This part holds the anode wire in a gel tank, with the terminal for the red lead. 400 a year.

Zero: a side-wall pocket's bottom, at the floor and end wall. "Along" runs left, seen from the well.

- Pocket: 3 mm deep, 7 mm out from the end wall, 15 mm high at full width, with a round top up to 18.5 mm.
- Side walls: faces at 3 and 267 mm along. The part drops in, then slides into the pocket. Lid at 73 mm.
- M4 x 14 thumb screw: 230 along, 65 up, at least 7 mm into the end wall's thread.
- Acrylic terminal block: 12 wide, 14 high, top at 68. Plug axis 257 along, 13.5 out, 9 from the block's back; at most 16 N up or down.
- Platinum wire: 0.25 mm, straight, across 90 % of a 250 mm gel centred 135 along. A 1.4 mm sleeve covers its climb.

Buffer reaches 60 °C from 25 °C, at 200 V.

The wire must stay straight in hot buffer, on a part that one screw releases. Red acrylic insulates, cements to the block and marks the pole. It is routed from 6 mm sheet, which fits the pocket and leaves 8 mm of screw in the thread.

At 263 mm long, the L drops between the walls and slides to the pocket's bottom, which places the plug. The head widens to 46 mm to reach the screw.

The wire lies in a groove 1.5 mm wide and deep, stitched through six pairs of holes with 43 mm spans. Acrylic's greater expansion stretches each by 60e-6 x 35 K x 43 = 0.09 mm. The bow once cool, √(3/8 x 43 x 0.09) = 1.2 mm, stays in the groove. Overlapping countersinks keep the stitches below the back face, which lies on the wall.

 The block's rebate leaves 4.5 mm, measured from the back, so sheet thickness doesn't move the plug.

The model, in CadQuery:

```python
"""Red carrier. X = 135 - along, so its zero is the gel's middle; Y runs up from the floor, Z out from the end wall."""

from math import radians, tan
import cadquery as cq

SHEET = 6
INNER_W = 264
NOTCH_H = 65
RECESS = 3  # depth of the side walls' grooves and pockets
BAR_H, STEM_W, HEAD_W, HEAD_LOW, CARRIER_H, CARRIER_R, HEEL_R = 15, 29, 46, 41, 72, 6, 4
BAR_SHIFT = 4  # the bar drops in, then slides to the bottom of its pocket, which sets the plug under its jack
CLAMP_Y, CLAMP_HOLE = (98, 95), 4.4
CLAMP_H = 65
BLOCK_W = 12
BLOCK_T = 14
BLOCK_SINK = 1.5
CORNER_D = 3
CORNER_IN = 1
BLOCK_TOP = NOTCH_H + 3  # the tank spills before the terminal gets wet
JACK_Y = 122
WIRE_H, WIRE_END = 6, 124
GROOVE, GROOVE_R, CLIMB_ANGLE = 1.5, 3, 14  # the groove climbs clear of the block, so that it wicks nothing to the terminal
STITCH_Y, STITCH_L, LACE_D, LACE_SINK_D = range(-115, WIRE_END, 47), 4, 1, 6  # short spans keep the wire in its groove
INNER_Y = INNER_W / 2
CARRIER_Y = INNER_Y - BAR_SHIFT
LACE_Y = [y + side * STITCH_L / 2 for y in STITCH_Y for side in (-1, 1)]


def climb(height):
    """Where the wire's groove crosses that height on the stem."""
    return (height - WIRE_H) * tan(radians(CLIMB_ANGLE)) - WIRE_END, height


def groove_path():
    """The wire's way down the stem and along the bar."""
    points = [climb(CARRIER_H + GROOVE), climb(WIRE_H), (WIRE_END, WIRE_H)]
    return cq.Wire.makePolygon([cq.Vector(y, h, SHEET) for y, h in points]).fillet(GROOVE_R)


clamp_y = CLAMP_Y[1]
back, tip = -CARRIER_Y, INNER_Y + RECESS

part = (
    cq.Workplane("XY")
    .polyline([(back, 0), (tip, 0), (tip, BAR_H), (back + STEM_W, BAR_H), (back + STEM_W, HEAD_LOW),
               (back + HEAD_W, HEAD_LOW), (back + HEAD_W, CARRIER_H), (back, CARRIER_H)])
    .close()
    .extrude(SHEET)
    .edges("|Z")
    .filter(lambda e: abs(e.Center().x - (back + STEM_W)) < 0.01)
    .fillet(CARRIER_R)
)
part = part.cut(cq.Workplane("XY").moveTo(back, 0).circle(HEEL_R).extrude(SHEET))
part = part.cut(cq.Workplane("XY").moveTo(-clamp_y, CLAMP_H).circle(CLAMP_HOLE / 2).extrude(SHEET))

groove = cq.Workplane("XY").add(groove_path()).toPending().offset2D(GROOVE / 2).extrude(-GROOVE)
part = part.cut(groove)

block = cq.Workplane("XY", origin=(BLOCK_W / 2 - JACK_Y, BLOCK_TOP - BLOCK_T, SHEET))
pocket = (
    block.rect(-BLOCK_W, CARRIER_H, centered=False)
    .extrude(-BLOCK_SINK)
    .union(block.moveTo(-CORNER_IN, CORNER_IN).circle(CORNER_D / 2).extrude(-BLOCK_SINK, combine=False))
)
part = part.cut(pocket)

underside = cq.Workplane(cq.Plane(origin=(0, WIRE_H, 0), xDir=(1, 0, 0), normal=(0, 0, -1)))
result = (
    part.copyWorkplane(underside)
    .pushPoints([(y, 0) for y in LACE_Y])
    .cskHole(LACE_D, LACE_SINK_D, 90)
)
```
